Under each link of a small wheeled robot, something has to hold a fixed axle square to the link. The link's flat underside is z = 0, 19 mm above the floor. Its plate is 4 mm thick and has a slot 18 mm long across the link and 6 mm wide, centred at the origin, with 3.4 mm holes at (6.5, 14) and (-6.5, -14). The axle, 5.96 mm in diameter, lies along y at z = -6.5; at its middle it has a flat 0.5 mm deep and 6 mm long that faces forwards. The wheels begin at y = ±24, and a screw head starts 11 mm behind the origin. The axle carries about 4 N, twice that in rough handling, and must not twist under sideways grip. Ten are needed a year, for a dry floor.

Loads of a few newtons leave strength aside; what counts is that the axle stays square. I mill the part from 6061-T6, with outline, key and threads cut from above in one setting.

A key of 17.8 x 5.8 mm rises 2.5 mm into the plate's slot. It has 0.2 mm of play, which over its 12 mm straight flanks lets the block turn about 1° either way, so it places the block but does not square it. The two screws, in diagonally opposite corners, meet the edges of their holes at 0.7°; what resists twisting is their clamping. At 500 N each, 15.4 mm from the centre and with a friction of 0.15, they hold 2.3 N m, while 8 N of grip 40 mm out, at a wheel's outer edge, twists with 0.3 N m. So the axle must be set square to the link's side with a try square, wheels off, before the screws are tightened. Their M3 threads are 6.5 mm from the axle's centre line, which leaves 2 mm of metal beside the 6 mm bore.

The body is 40 mm wide, so it supports the axle to within 4 mm of each wheel. It is 20 mm long, clear of the screw head behind. At 12 mm deep it leaves 2.5 mm under the bore and 7 mm above the floor. An M3 hole from the front face takes a set screw that presses on the axle's flat, and so stops it turning and sliding.

CAD program (FreeCAD, mm):

```python
"""Axle block. Hangs under the plate, keyed into its slot; its top face is z = 0."""

import FreeCAD as App
import Part
from FreeCAD import Vector

LOCATING = 0.2
LEAD_IN = 0.3
M3 = 3
PLATE_Z = 19
WHEEL_D = 25
AXLE_Z = WHEEL_D / 2
AXLE_D = 6
BLOCK_L, BLOCK_W, BLOCK_H, BLOCK_CORNER = 20, 40, 12, 2
BLOCK_SCREW_XY = [(6.5, 14), (-6.5, -14)]
BLOCK_KEY_L, BLOCK_KEY_W, PILOT_H = 18, 6, 2.5

block = Part.makeBox(BLOCK_L, BLOCK_W, BLOCK_H, Vector(-BLOCK_L / 2, -BLOCK_W / 2, -BLOCK_H))
block = block.makeFillet(BLOCK_CORNER, [e for e in block.Edges if e.BoundBox.ZLength > BLOCK_H / 2])

r = (BLOCK_KEY_W - LOCATING) / 2
y = (BLOCK_KEY_L - LOCATING) / 2 - r
outline = Part.Wire([
    Part.LineSegment(Vector(r, -y, 0), Vector(r, y, 0)).toShape(),
    Part.Arc(Vector(r, y, 0), Vector(0, y + r, 0), Vector(-r, y, 0)).toShape(),
    Part.LineSegment(Vector(-r, y, 0), Vector(-r, -y, 0)).toShape(),
    Part.Arc(Vector(-r, -y, 0), Vector(0, -y - r, 0), Vector(r, -y, 0)).toShape(),
])
key = Part.Face(outline).extrude(Vector(0, 0, PILOT_H))
key = key.makeChamfer(LEAD_IN, [e for e in key.Edges if e.BoundBox.ZMin > PILOT_H - 0.01])
block = block.fuse(key).removeSplitter()

for sx, sy in BLOCK_SCREW_XY:
    block = block.cut(Part.makeCylinder(M3 / 2, BLOCK_H + 2, Vector(sx, sy, -BLOCK_H - 1)))
block = block.cut(Part.makeCylinder(
    AXLE_D / 2, BLOCK_W + 2, Vector(0, BLOCK_W / 2 + 1, AXLE_Z - PLATE_Z), Vector(0, -1, 0)))
block = block.cut(Part.makeCylinder(
    M3 / 2, BLOCK_L / 2 + 1, Vector(0, 0, AXLE_Z - PLATE_Z), Vector(1, 0, 0)))

result = block
Part.show(result)
```
